One cheek of a robot's wrist fork shows screw heads, the other a bearing pin's end. One lid covers each cheek.

Datum: the wrist's hinge axis where it leaves the cheek's flat outer face; "down" is toward the hand.
- The cheek is 60 mm wide, round at the top up to 31 mm above the axis. It narrows to 36 mm at its lower end, 52 mm below. The flat face ends 44 mm below, in a rounded edge.
- Two M3 threads enter the cheek 38 mm below the axis, 13 mm to each side.
- Nothing stands out of the cheek's face.
- The hand begins 52 mm below the axis.
- The forearm's edge swings close above: stay within 36 mm of the axis on the upper side.
- Knocks only; visible and painted.
- 800 a year, all alike.

Eight hundred identical visible pieces a year carry the cost of a mould, so the lid is PC-ABS, moulded and painted.

The outline runs up to 1 mm outside the cheek at each side and 4 mm above it, so the metal edge is hidden. It ends 35 mm above the axis, inside the forearm's limit, and 48 mm below it, clear of the hand.

The lid is 4.4 mm thick, with its outer edge rounded by 4 mm so that it reads as a soft shield and does not catch. A solid plate of that thickness would sink as it cooled. A shallow hollow in the back leaves 2.2 mm of wall inside a rim 4 mm wide at the sides and 5 mm at the ends. A plain oval would stop 33 mm below the axis and leave the lower end solid at 4.4 mm, twice the wall, which would sink in the visible face. So the hollow follows the outline down to 43 mm below the axis, where the rim still has 1 mm of the cheek's flat face to rest on. A boss 7 mm across is left round each of the two M3 screws, and there they clamp. Their countersunk heads lie 0.2 mm below the surface. The sides have 2° of draft and everything draws straight off the cheek.

The model, in build123d:

```python
"""Wrist lid."""

import functools
import math
from collections import namedtuple
from build123d import *

X, Y, Z = Vector(1, 0, 0), Vector(0, 1, 0), Vector(0, 0, 1)
CLEAR = {2: 2.4, 2.5: 2.9, 2.9: 3.4, 3: 3.4, 4: 4.5, 5: 5.5, 6: 6.6}
COUNTERBORE = {2: 4.2, 2.5: 5, 2.9: 6.2, 3: 6.2, 4: 7.6, 5: 9.2, 6: 11}
SUNK_HEAD = {3: (6.72, 2), 4: (8.96, 2.5), 5: (11.2, 3), 6: (13.44, 4)}  # ISO 10642: head, key
O = Vector()
CUT = Mode.SUBTRACT
Screw = namedtuple("Screw", "d length at way grip sunk", defaults=[False])


def frame(at=O, z=Z, x=None):
    z = Vector(z)
    return Plane(at, x_dir=x or (Y if abs(z.X) > 0.9 else X - z * z.X), z_dir=z)


def side_view(x):
    """Sketches in y and z."""
    return Plane((x, 0, 0), x_dir=Y, z_dir=X)


def outline(*corners):
    """A face from corners (u, v) or (u, v, radius)."""
    points, edges, ends = [Vector(*c[:2]) for c in corners], [], []
    for k, corner in enumerate(corners):
        p, radius = points[k], corner[2] if len(corner) > 2 else 0
        a, b = (points[k - 1] - p).normalized(), (points[(k + 1) % len(points)] - p).normalized()
        half = math.radians(a.get_angle(b)) / 2
        run = radius / math.tan(half)
        ends.append((p + a * run, p + b * run))
        edges.append(Edge.make_three_point_arc(p + a * run, p + (a + b).normalized() * (radius / math.sin(half) - radius), p + b * run) if radius else None)
    lines = [Edge.make_line(a[1], b[0]) if (a[1] - b[0]).length > 1e-5 else None for a, b in zip(ends, ends[1:] + ends[:1])]
    return Face(Wire([e for pair in zip(edges, lines) for e in pair if e]))


def turned(points, plane=Plane.XY):
    """A profile of (radius, z) or (radius, z, fillet) turned about the plane's normal."""
    return plane * Solid.revolve(Plane.XZ * outline(*points), 360, Axis.Z)


def cut(*solids):
    add(list(solids), clean=False, mode=CUT)


def clearance(screws, above=0.0):
    """Holes for the shanks, with counterbores or countersinks that reach `above` over the seats."""
    holes = []
    for s in screws:
        shank, head, end = CLEAR[s.d] / 2, (math.ceil(SUNK_HEAD[s.d][0] * 10) / 10 if s.sunk else COUNTERBORE[s.d]) / 2, s.grip + 1.5
        seat = [(head, -above), (head, 0), (shank, (head - shank) * s.sunk)] if above else [(shank, 0)]
        holes.append(turned([(0, -above), *seat, (shank, end), (0, end)], frame(s.at, s.way)))
    return holes


def tapered(plane, face, depth, draft=1.0):
    """A prism that narrows as it rises; with a negative draft it widens."""
    return Solid.extrude_taper(plane * face, plane.z_dir * depth, draft)


def piece(function):
    """Each piece is built once, and given as its one solid."""
    @functools.cache
    @functools.wraps(function)
    def built(*sizes):
        solids = function(*sizes).solids()
        assert len(solids) == 1, f"{function.__name__} is {len(solids)} solids"
        return solids[0]
    return built


WRIST_SLOT = 43
WRIST_CHEEK = 7.5
WRIST_LID_EDGE, WRIST_LID = [(-31, 35, 29), (31, 35, 29), (29.5, -18, 70), (19.5, -48, 8), (-19.5, -48, 8), (-29.5, -18, 70)], 4.4
wrist_lid_screw = lambda way: [Screw(3, 10, Vector(way * (WRIST_SLOT / 2 + WRIST_CHEEK + WRIST_LID - 0.2), y, -38), X * -way, WRIST_LID - 0.2, True) for y in (-13, 13)]


def wrist_lid_room():
    """It follows the lid's outline, and leaves a drafted boss round each screw."""
    edge = outline((-17, -43, 4), (17, -43, 4), (25.5, -17.3, 66), (27, 30, 25), (-27, 30, 25), (-25.5, -17.3, 66))
    bosses = [turned([(0, 0), (3.65, 0), (3.45, 6), (0, 6)], frame(s.at, s.way)) for s in wrist_lid_screw(1)]
    return tapered(side_view(WRIST_SLOT / 2 + WRIST_CHEEK - 1), edge, 3.2, 3).cut(*bosses).solid()


@piece
def make_wrist_lid():
    """A rounded shield on each cheek of the fork. x runs along the hinge axis from the fork's middle, so the cheek's outer face is x = 29; z is up, away from the hand."""
    with BuildPart() as lid:
        with BuildSketch(side_view(WRIST_SLOT / 2 + WRIST_CHEEK)):
            add(outline(*WRIST_LID_EDGE))
        extrude(amount=WRIST_LID, taper=2)
        fillet(lid.faces().sort_by(Axis.X)[-1].edges(), WRIST_LID - 0.4)
        cut(wrist_lid_room(), *clearance(wrist_lid_screw(1), 2))
    return lid.part


result = make_wrist_lid()
```
